A bought helmet serves as a robot's head. Inside it, one part must join helmet, camera and loudspeaker to the column. Origin: column axis, at the camera's underside; x to the left, y backward.

- Column clamp: top face 2 below the origin; M5 threads at (34.8, -12.7), (26.2, 26.2) and (-23.8, 28.3). Cables rise through the middle.
- Camera, 0.45 kg, stands on top: M4 at x ±20, y -90, from below.
- Loudspeaker on top: M4 at x ±31, y 74; its 30 mm magnet side faces up, its mouth down.
- Helmet, 1.2 kg: an M5 screw on each side enters through a spacer that ends at x ±95.2, y 59.2, 40 down, its end facing inward and 20 degrees forward. No spanner fits inside.
- Room: 125 to each side, 145 ahead and behind.
- Somebody may push the helmet sideways with 60 N. Five a year.

All the seats but the helmet's lie on one level, so a flat plate with two tabs folded down covers everything. It is 2 mm 5052 sheet, cut by laser, bent and powder coated.

The tabs follow the spacers' 20 degrees, so the helmet's screws pull flat. Each is 30 wide and 52 deep and holds a self-clinching M5 nut 40 mm down, as nobody can reach behind it. A push of 60 N gives each tab 30 N x 40 mm = 1.2 N m, or 60 MPa in its 2 mm thickness. That is under a third of the sheet's yield.

A tongue 68 wide runs forward to the camera. Its 4.4 N, about 80 mm ahead of the clamp's nearest screw, stresses the tongue to less than 10 MPa. A 44 mm hole in the middle passes the cables, and a 40 mm hole behind it lets the loudspeaker sound downward. The outline tapers between these places and stays well inside the helmet.

The model, in CadQuery:

```python
"""Head bracket, drawn upside down, as it is folded.

z = 0 is its top face, where the camera stands; z points down, x to the right and y backward.
KINECT_Z and the last figure of HELMET_SCREW are heights above the floor.
"""

import math
import cadquery as cq

Z = cq.Vector(0, 0, 1)
SIDES = (1, -1)
CLEAR = {1.6: 1.8, 3: 3.4, 4: 4.5, 5: 5.5, 6: 6.6, 8: 9, 12: 12.5}
CLINCH = {4: (5.4, 7.9), 5: (6.4, 8.7)}  # shank and body of a self-clinching nut
SKIN_BEND = 2
CLAMP_TOP_CIRCLE, CLAMP_TOP_ANGLES = 74, (70, 135, 220)
HELMET_SCREW, HELMET_SCREW_ANGLE, HELMET_PAD = (114, 66, 1424), 20, 20
KINECT_Z = 1464
KINECT_SCREWS = [(s * 20, -90) for s in SIDES]
BRACKET_T, BRACKET_TAB, BRACKET_DROP = 2, 30, 52
SPEAKER_AT, SPEAKER_SCREW = (0, 74), 31


def polar(r, angle, centre=(0, 0)):
    return (centre[0] + r * math.cos(math.radians(angle)), centre[1] + r * math.sin(math.radians(angle)))


def fold(start, end, height, t, radius=SKIN_BEND):
    """A flange that rises from the edge start-end of a sheet on z = 0; the sheet lies left of that edge."""
    along = cq.Vector(*end, 0) - cq.Vector(*start, 0)
    plane = cq.Plane(origin=(*start, 0), xDir=along.normalized().cross(Z), normal=along * -1)
    outer = radius + t
    c = math.sqrt(0.5)
    return (
        cq.Workplane(plane)
        .moveTo(0, 0)
        .threePointArc((outer * c, outer - outer * c), (outer, outer))
        .lineTo(outer, height)
        .lineTo(radius, height)
        .lineTo(radius, outer)
        .threePointArc((radius * c, outer - radius * c), (0, t))
        .close()
        .extrude(-along.Length)
    )


CLAMP_TOP_HOLES = [polar(CLAMP_TOP_CIRCLE / 2, a) for a in CLAMP_TOP_ANGLES]


def helmet_screw_way(side):
    angle = math.radians(HELMET_SCREW_ANGLE)
    return cq.Vector(side * HELMET_SCREW[0], *HELMET_SCREW[1:]), cq.Vector(-side * math.cos(angle), -math.sin(angle), 0)


BRACKET_TABS = []
for side in SIDES:
    seat, inward = helmet_screw_way(side)
    middle, across = seat + inward * (HELMET_PAD + BRACKET_T + SKIN_BEND), inward.cross(Z) * (BRACKET_TAB / 2)
    BRACKET_TABS.append(((middle - across).toTuple()[:2], (middle + across).toTuple()[:2], BRACKET_DROP))
BRACKET_BASE = [(34, -112), (34, -30), (60, 22), *BRACKET_TABS[0][:2], (30, 108), (-30, 108), *BRACKET_TABS[1][:2], (-60, 22), (-34, -30), (-34, -112)]
BRACKET_CLAMP_HOLES = [(-y, -x) for x, y in CLAMP_TOP_HOLES]
SPEAKER_SCREWS = [(SPEAKER_AT[0] + s * SPEAKER_SCREW, SPEAKER_AT[1]) for s in SIDES]

bracket = (
    cq.Workplane("XY")
    .polyline(BRACKET_BASE)
    .close()
    .pushPoints([(0, 0)])
    .circle(44 / 2)
    .pushPoints(BRACKET_CLAMP_HOLES)
    .circle(CLEAR[5] / 2)
    .pushPoints(KINECT_SCREWS + SPEAKER_SCREWS)
    .circle(CLEAR[4] / 2)
    .pushPoints([SPEAKER_AT])
    .circle(40 / 2)
    .extrude(BRACKET_T)
)

for start, end, height in BRACKET_TABS:
    bracket = bracket.union(fold(start, end, height, BRACKET_T))

for side in SIDES:
    at, way = helmet_screw_way(side)
    p = at + way * HELMET_PAD
    plane = cq.Plane(origin=(p.x, p.y, KINECT_Z - p.z), xDir=(0, 0, 1), normal=way)
    bracket = bracket.cut(cq.Workplane(plane).circle(CLINCH[5][0] / 2).extrude(BRACKET_T + 0.5))

result = bracket
```
